A grease divider doles out equal doses with sliding valves that are moved by grease pressure alone. This part is the slider. Positions run along its bore, from the middle.

- Bore: 6.5 mm, honed, in steel. Plug faces at ±30.1 stop the slider.
- Ports in the bore's wall, each 2.5 mm wide: pressure at 0, signals at ±8, outlets at ±16, end chambers at ±25.5.
- At the right-hand stop it joins 0 to -8 and +8 to +16, and shuts -16. At the left-hand stop it does the mirror image. Halfway, 0 is shut.
- The end chambers' ports must stay open at both stops.
- Dose: 0.2 cm³ a stroke.
- Pressure: up to 345 bar, with no soft seals on the slider.
- Medium: NLGI 2 grease.
- Three in each divider, 6,000 a year.

A 6.5 mm bore has 33.2 mm², so 0.2 cm³ needs a stroke of 6 mm. Between plug faces 60.2 mm apart, the slider is then 54.2 mm long.

Three lands do the switching. The middle one is 4 mm long and covers the 2.5 mm pressure port by 0.75 mm on each side at mid-stroke. The outer ones run from 14 to 22 mm and separate the grooves from the end chambers. Between them the waist is 4 mm thick, long enough to join two ports at either stop.

Beyond each outer land the waist goes on as a 4 mm nose. It meets the plug while the land stays back, so the end chamber's port remains open by 1.75 mm.

Without soft seals only a close fit holds 345 bar. I turn the spool from 100Cr6, harden it, and grind the lands centreless to 0.01 mm of play, matched to the bore.

The part in build123d (millimetres):

```python
"""Spool."""

from math import radians, tan
from build123d import *

ADD = Mode.ADD
FIT = 0.01  # the spools seal by this play; they are sorted and matched to their bores
HALF = 38.1
SPOOL_D, SPOOL_STROKE, PLUG_L, LANDS, WAIST_D = 6.5, 6, 8, (2, 14, 22), 4
SPOOL_HALF = HALF - PLUG_L - SPOOL_STROKE / 2


def outline(points, plane=Plane.XY):
    """A closed face; a third number rounds that corner."""
    face = Face(Wire.make_polygon([p[:2] for p in points]))
    for x, y, *radius in points:
        if radius:
            face = face.fillet_2d(radius[0], [face.vertices().sort_by_distance((x, y, 0))[0]])
    return plane * face


def revolved(points):
    return Solid.revolve(outline(points, Plane.XZ), 360, Axis.Z)


def turn(points, plane=Plane.XY, mode=ADD):
    """Revolves (r, z) points about the z of a plane, or of each plane in a list."""
    add([p * revolved(points) for p in (plane if isinstance(plane, list) else [plane])], mode=mode)


def rod(d, start, end, plane=Plane.XY, mode=ADD, draft=0):
    turn([(0, start), (d / 2, start), (d / 2 - abs(end - start) * tan(radians(draft)), end), (0, end)], plane, mode)


with BuildPart() as spool:
    rod(WAIST_D, 0, SPOOL_HALF)
    rod(SPOOL_D - FIT, 0, LANDS[0])
    rod(SPOOL_D - FIT, *LANDS[1:])
    mirror(about=Plane.XY)

result = spool.part
```
